- Hand knob that sets a gas regulator's pressure over 7 turns, sinking 7 mm as it goes. 1,200 a year.
- Datum: the top of the regulator's neck, 34 mm across and 25 mm tall. Heights are with the knob backed out.
- Drive: two thin M10 nuts, 16 mm across flats and 5 mm high, jammed together on the screw from +7 to +17 mm. The lower one must stay free to meet the neck. A wave washer and a third nut hold the knob down on the upper one; the screw ends at +27.7 mm.
- Gauge: a 60 mm round cover, its axis 59 mm from the screw's, from −6.8 to +4.2 mm.
- Lid: a separate disc, 30 mm across and 1.2 mm thick, with three snap legs 4.2 mm wide; it must be possible to prise it out.
- Load: 2 N m, and a hand leaning with 30 N.
- Top at most 32 mm above the datum.

A hand must put in up to 2 N m beside a gauge that stands close. Six lobes reach 27 mm from the axis, which leaves 59 − 30 − 27 = 2 mm to the gauge's cover. At the tips, 2 N m is 74 N.

The shape is all lobes, sockets and ribs, which moulding gives in one shot; ABS is stiff and tough enough for it. The lobes are cored from below to walls of roughly 1.5 to 3 mm, because solid 11 mm lobes would sink as they cool. The long faces along the draw have at least 0.7° of draft.

A hexagonal socket grips the upper nut and ends 0.5 mm above the lower one. The 3 mm web over it is clamped by the third nut, which sits in a well under the lid.

The skirt reaches 11 mm below the neck's top, so the screw stays covered at every setting. Its 36.5 mm mouth clears the neck by 1.25 mm a side.

The roof has three windows with catch ribs for the lid's legs, and a notch for prising. The notch is 2 mm deep. If it were only as deep as the lid is thick, 1.2 mm, a blade would meet the lid's edge and could not get under it. The further 0.8 mm lets a thin blade in under the lid, and leaves 0.8 mm of the 1.6 mm roof below the notch.

CAD program (FreeCAD, mm):

```python
"""Regulator knob. The skirt's edge lies on z = 0."""

import math
import FreeCAD as App
import Part
from FreeCAD import Vector

SCREW_D = 10
SCREW_PITCH = 1
SCREW_TURNS = 7  # from backed out to full pressure
NUT_AF, NUT_H = 16, 5  # thin nut M10x1
CAP_TOP = 118
KNOB_D, KNOB_Z, KNOB_TOP, KNOB_WALL, DRAFT = 41.5, 107, 150, 2.5, 0.7
LOBES, LOBE_TIP, LOBE_W, LOBE_BLEND, LOBE_Z, LOBE_TOP = 6, 27, 11, 5, 120, 148.5
KNOB_WELL, KNOB_HUB, KNOB_WEB, KNOB_ROOF = 23, 25.8, 3, 1.6
COVER_D, COVER_T, NOTCH_TURN, NOTCH_DEEP = 30, 1.2, -58, 2
BARBS = 3
CATCH_Z = 5.2
LEG_TURN = NOTCH_TURN + 20  # one leg lies beside the notch
STOP_NUT_Z = CAP_TOP + SCREW_TURNS * SCREW_PITCH
WEB_Z = STOP_NUT_Z + 2 * NUT_H


def half_section(*corners):
    """Half section of a round piece, from (diameter, height) corners."""
    points = [Vector(d / 2, 0, z) for d, z in corners]
    return Part.Face(Part.makePolygon(points + points[:1]))


def turned(*corners):
    """Round piece about the z axis, from (diameter, height) corners."""
    return half_section(*corners).revolve(Vector(0, 0, 0), Vector(0, 0, 1), 360)


def rim(piece, d, z):
    """The round edge of diameter d at height z."""
    circles = [e for e in piece.Edges if isinstance(e.Curve, Part.Circle)]
    return [e for e in circles
            if abs(2 * e.Curve.Radius - d) < 0.01 and (e.Curve.Center - Vector(0, 0, z)).Length < 0.01]


def taper(length):
    """What the draft takes off a diameter over that length."""
    return 2 * length * math.tan(math.radians(DRAFT))


def drafted(outline, z0, z1, draft=DRAFT):
    """Drafted prism from z0 to z1. outline(inset) gives its profile, drawn in by inset."""
    inset = abs(z1 - z0) * math.tan(math.radians(draft))
    start = outline(0).translated(Vector(0, 0, z0))
    end = outline(inset).translated(Vector(0, 0, z1))
    return Part.makeLoft([start, end], True, True)


def around(shape, count, start):
    """Copies of the shape, evenly spaced about the z axis."""
    return [shape.rotated(Vector(0, 0, 0), Vector(0, 0, 1), start + i * 360 / count) for i in range(count)]


def polar(r, angle):
    return Vector(r * math.cos(math.radians(angle)), r * math.sin(math.radians(angle)), 0)


def toward(start, target, distance):
    """The point at that distance from start on the way to target."""
    return start + (target - start).normalize() * distance


def grip_outline(inset):
    """Circle with round lobes, blended into each other."""
    r, tip, blend = KNOB_D / 2 + 0.3 - inset, LOBE_W / 2 - inset, LOBE_BLEND + inset
    reach = LOBE_TIP - LOBE_W / 2
    # angle between a lobe's centre and the centres of its blends
    a, b = r + blend, tip + blend
    spread = math.degrees(math.acos((a ** 2 + reach ** 2 - b ** 2) / (2 * a * reach)))
    edges = []
    for i in range(LOBES):
        turn = 30 + i * 360 / LOBES
        lobe = polar(reach, turn)
        c1, c2 = polar(a, turn - spread), polar(a, turn + spread)
        p1, p2 = polar(r, turn - spread), polar(r, turn + spread)
        q1, q2 = toward(lobe, c1, tip), toward(lobe, c2, tip)
        p3 = polar(r, turn + 360 / LOBES - spread)
        edges += [
            Part.Arc(p1, toward(c1, (p1 + q1) * 0.5, blend), q1).toShape(),
            Part.Arc(q1, polar(reach + tip, turn), q2).toShape(),
            Part.Arc(q2, toward(c2, (p2 + q2) * 0.5, blend), p2).toShape(),
            Part.Arc(p2, polar(r, turn + 180 / LOBES), p3).toShape(),
        ]
    return Part.Wire(edges)


def rib_outline(inset):
    x0, x1, y = COVER_D / 2 + 0.15 + inset, COVER_D / 2 + 0.15 + 3.5 - inset, 1 - inset
    return Part.makePolygon([Vector(x0, -y, 0), Vector(x1, -y, 0), Vector(x1, y, 0), Vector(x0, y, 0),
                             Vector(x0, -y, 0)])


def hexagon(af):
    """Hexagon with a corner on the x axis, from its width across flats."""
    r = af / 2 / math.cos(math.radians(30))
    points = [polar(r, 60 * i) for i in range(6)]
    return Part.makePolygon(points + points[:1])


def core_outline(inset):
    """Slot of 6.6 x 3.8, across the x axis."""
    x, y, r = KNOB_D / 2 + 2.2, (6.6 - 3.8) / 2, 3.8 / 2 - inset
    a, b, c, d = Vector(x + r, -y, 0), Vector(x + r, y, 0), Vector(x - r, y, 0), Vector(x - r, -y, 0)
    return Part.Wire([
        Part.LineSegment(a, b).toShape(),
        Part.Arc(b, Vector(x, y + r, 0), c).toShape(),
        Part.LineSegment(c, d).toShape(),
        Part.Arc(d, Vector(x, -y - r, 0), a).toShape(),
    ])


def catch_windows():
    """The cover's legs pass through these in the knob's roof."""
    z = KNOB_TOP - KNOB_Z - COVER_T - KNOB_ROOF
    window = Part.makeBox(3, 5, KNOB_ROOF, Vector(KNOB_HUB / 2 + 0.2, -2.5, z))
    limit = Part.makeCylinder(COVER_D / 2 + 0.15, KNOB_ROOF, Vector(0, 0, z))
    return [w.common(limit) for w in around(window, BARBS, LEG_TURN)]


top, lobe_z, web = KNOB_TOP - KNOB_Z, LOBE_Z - KNOB_Z, WEB_Z - KNOB_Z
room, hub, roof = KNOB_D - 2 * KNOB_WALL, KNOB_HUB, top - COVER_T - KNOB_ROOF
crown, seat = KNOB_D - taper(top - lobe_z), top - COVER_T
grip_top = LOBE_TOP - KNOB_Z

grip = drafted(grip_outline, lobe_z, grip_top)
grip = grip.makeFillet(4, [e for e in grip.Edges if e.BoundBox.ZMin > grip_top - 0.01])

body = turned((0, 0), (KNOB_D - taper(lobe_z), 0), (KNOB_D, lobe_z), (crown, top), (0, top))
body = body.makeFillet(1.5, rim(body, crown, top))
knob = grip.fuse(body).removeSplitter()

cavity = turned((0, 0), (room, 0), (room - taper(roof), roof), (hub + taper(roof - web), roof), (hub, web),
                (0, web))
cavity = cavity.makeFillet(0.8, rim(cavity, hub, web) + rim(cavity, room - taper(roof), roof))
knob = knob.cut(cavity)

# well for the top nut, and the cover's seat
well = turned((0, top), (COVER_D + 0.4, top), (COVER_D + 0.3, seat), (KNOB_WELL, seat),
              (KNOB_WELL - 0.4, web + KNOB_WEB), (0, web + KNOB_WEB))
well = well.makeFillet(0.8, rim(well, KNOB_WELL - 0.4, web + KNOB_WEB))
knob = knob.cut(well)

# ribs that the cover's barbs catch under
rib = drafted(rib_outline, roof, roof - (CATCH_Z + 0.15 - COVER_T - KNOB_ROOF))
knob = knob.fuse(around(rib, BARBS, LEG_TURN)).removeSplitter()
knob = knob.cut(catch_windows())

# this socket drives the upper of the two jammed nuts
socket = drafted(lambda inset: hexagon(NUT_AF + 2 * KNOB_WALL - 2 * inset), web, web - (NUT_H - 0.5))
knob = knob.fuse(socket).removeSplitter()
knob = knob.cut(drafted(lambda inset: hexagon(NUT_AF + 0.2 - 2 * inset), web, web - NUT_H, -DRAFT))
knob = knob.cut(Part.makeCylinder((SCREW_D + 0.5) / 2, KNOB_WEB, Vector(0, 0, web)))

# the lobes are cored from below
core = drafted(core_outline, lobe_z, grip_top - 3)
knob = knob.cut(around(core, LOBES, 30))

# notch to prise the cover out, deep enough for a blade to get under it
notch = Part.makeBox(4, 3, NOTCH_DEEP, Vector(COVER_D / 2 - 2, -1.5, top - NOTCH_DEEP))
knob = knob.cut(around(notch, 1, NOTCH_TURN))

result = knob.removeSplitter()
Part.show(result)
```
